The leg rest of a treatment chair has a side member on each side, under its two cushions. Distances run from the knee axis toward the feet.

- A hinge plate is welded to the outer side, up to 100 mm.
- Cross members, 30 × 30 mm, are welded to the inner side at 345 and 435 mm.
- The cushion boards lie on top, 20 mm above the knee axis. M6 button-head screws (head 10.5 mm) enter them from below at 160, 310, 402 and 448 mm.
- The cushions end at 487 mm and should hide the member.
- Worst load on each: 125 N m of bending at 310 mm, with a pull of 2,400 N.
- 400 a year.

I choose 30 × 30 × 2 mm box section, the same height as the cross members, so the frame welds up flat. The worst place is the screw hole at 310 mm, where the bending peaks. With the holes taken out, the section sees about 110 MPa, so S355 is three times under yield.

Each screw has two holes: 6.6 mm in the upper wall and 12 mm in the lower. The head passes through the lower one and clamps the upper wall alone. A screw through both walls would squeeze the tube flat and need to be 28 mm longer.

The tube runs from 25 to 470 mm. It starts clear of the hinge, overlaps the hinge plate by 75 mm for a long weld, and ends 17 mm inside the cushion's edge. All the holes are on the centreline, so right and left are the same piece, drilled in one jig.

CAD program (CadQuery, mm):

```python
"""Leg rail, drawn along y from the knee axis; z = 0 is the tube's middle, 5 mm above that axis."""

import cadquery as cq

FRAME_TUBE = (30, 30, 2)
CLEAR = {3: 3.4, 4: 4.5, 5: 5.5, 6: 6.6, 8: 9, 10: 11}  # ISO 273 clearance holes
HEAD_HOLE = 12  # in a tube's far wall, so that the screw clamps the near wall alone
LEG_RAIL_Y = (25, 470)
LEG_SCREW_Y, FOOT_SCREW_Y = (160, 310), (402, 448)


def tube(section, plane, start, end):
    """Stock box section; its width lies along the plane's x."""
    width, height, wall = section
    profile = (
        cq.Sketch()
        .rect(width, height)
        .vertices()
        .fillet(2 * wall)
    )
    bore = (
        cq.Sketch()
        .rect(width - 2 * wall, height - 2 * wall)
        .vertices()
        .fillet(wall)
    )
    length = cq.Workplane(plane).workplane(offset=start)
    outside = length.placeSketch(profile).extrude(end - start)
    inside = cq.Workplane(plane).workplane(offset=start).placeSketch(bore).extrude(end - start)
    return outside.cut(inside)


screws = [(0, y) for y in LEG_SCREW_Y + FOOT_SCREW_Y]

# From the tube's middle: a clearance hole in one wall, and a hole for the screw's head in the other.
rail = (
    tube(FRAME_TUBE, "ZX", *LEG_RAIL_Y)
    .copyWorkplane(cq.Workplane("XY"))
    .pushPoints(screws)
    .circle(CLEAR[6] / 2)
    .cutBlind(FRAME_TUBE[1])
    .copyWorkplane(cq.Workplane("XY"))
    .pushPoints(screws)
    .circle(HEAD_HOLE / 2)
    .cutBlind(-FRAME_TUBE[1])
)

result = rail
```
